A worm reducer drives a toothed belt that tilts the mast of a field sprayer. You are designing the shaft that joins reducer and belt pulley, five a year.

Measure from the middle of the shaft. Two sealed 6001 bearings (12 x 28 x 8 mm) carry it, with their inner faces at -140 and +140 mm. Their inner rings turn with the shaft; the outer rings stand still in housings that leave 0.3 mm of end float at each end. The pulley's hub runs from -137 to -98 mm, with the belt centred at -122. The reducer's hollow output runs from -82.5 to -19.5 mm. Both have 14 mm bores with keyways for 5 x 5 x 20 mm keys, and both slide on from an end.

Peak torque is 13.5 N m, and the belt pulls sideways with 1.0 kN. The shaft turns slowly and both ways, and lime slurry drips on it.

With 14 mm bores on both neighbours, bright 14 mm bar is nearly the finished shaft. I choose stainless 303: it turns easily and needs no coating in lime.

The belt is the main load. The near bearing, 22 mm away, takes 1,000 x 266 / 288 = 924 N, so the moment under the pulley is 20 N m. The keyseat is there too. Counting only the 11 mm round core beside its 3 mm depth, bending is 155 MPa and shear 52 MPa, together about 180 MPa. That is bearable, but it is the shaft's weakest place.

The middle is 13.97 mm, so hub and reducer slip on. Each end is turned in a collet to a journal 8 mm long and 12.01 mm across, for a light press in the bearing, and its shoulder sets the 280 mm between bearings. Overall length is 296 mm. Two milled keyseats, 20.2 mm long, lie at -120 and -51 mm, inside the two hubs.

CAD program (CadQuery, mm):

```python
"""Countershaft."""

import cadquery as cq

PROFILE = 30
HALF = PROFILE / 2
RAIL_X = 195
INNER_X = RAIL_X - HALF
B6001 = (12, 17.1, 28, 8)
HOUSING_L = 47
HOUSING_FLANGE = (60, 7)
HOUSING_X = INNER_X + HOUSING_FLANGE[1]
BEARING_X = HOUSING_X - HOUSING_L
SHAFT_D = 14
KEY_W, KEY_L, KEY_SEAT = 5, 20, 3  # DIN 6885 A
FIT = 0.03  # taken off a shaft that slips into its bore
SEAT = 0.01
TILT_BELT_X = -122
TILT_REDUCER_X = -51


def keyseat(d, z):
    plane = cq.Plane(origin=(d / 2 - KEY_SEAT, 0, z), xDir=(0, 0, 1), normal=(1, 0, 0))
    return cq.Workplane(plane).slot2D(KEY_L + 0.2, KEY_W).extrude(KEY_W)


def journal(bearing, d, shoulder):
    """A shaft's end, from its tip back: chamfer, bearing seat, shoulder."""
    r, tip = (bearing[0] + SEAT) / 2, shoulder + bearing[3]
    return [(r - 0.5, tip), (r, tip - 0.5), (r, shoulder), (d / 2 - 0.3, shoulder), (d / 2, shoulder - 0.3)]


COUNTER_END = journal(B6001, SHAFT_D - FIT, BEARING_X)
COUNTER_KEYS = [TILT_BELT_X + 2, TILT_REDUCER_X]

half = [(0, COUNTER_END[0][1]), *COUNTER_END]
shaft = (
    cq.Workplane("XZ")
    .polyline(half + [(r, -z) for r, z in reversed(half)])
    .close()
    .revolve(360, (0, 0, 0), (0, 1, 0))
)
for z in COUNTER_KEYS:
    shaft = shaft.cut(keyseat(SHAFT_D, z))

result = shaft
```
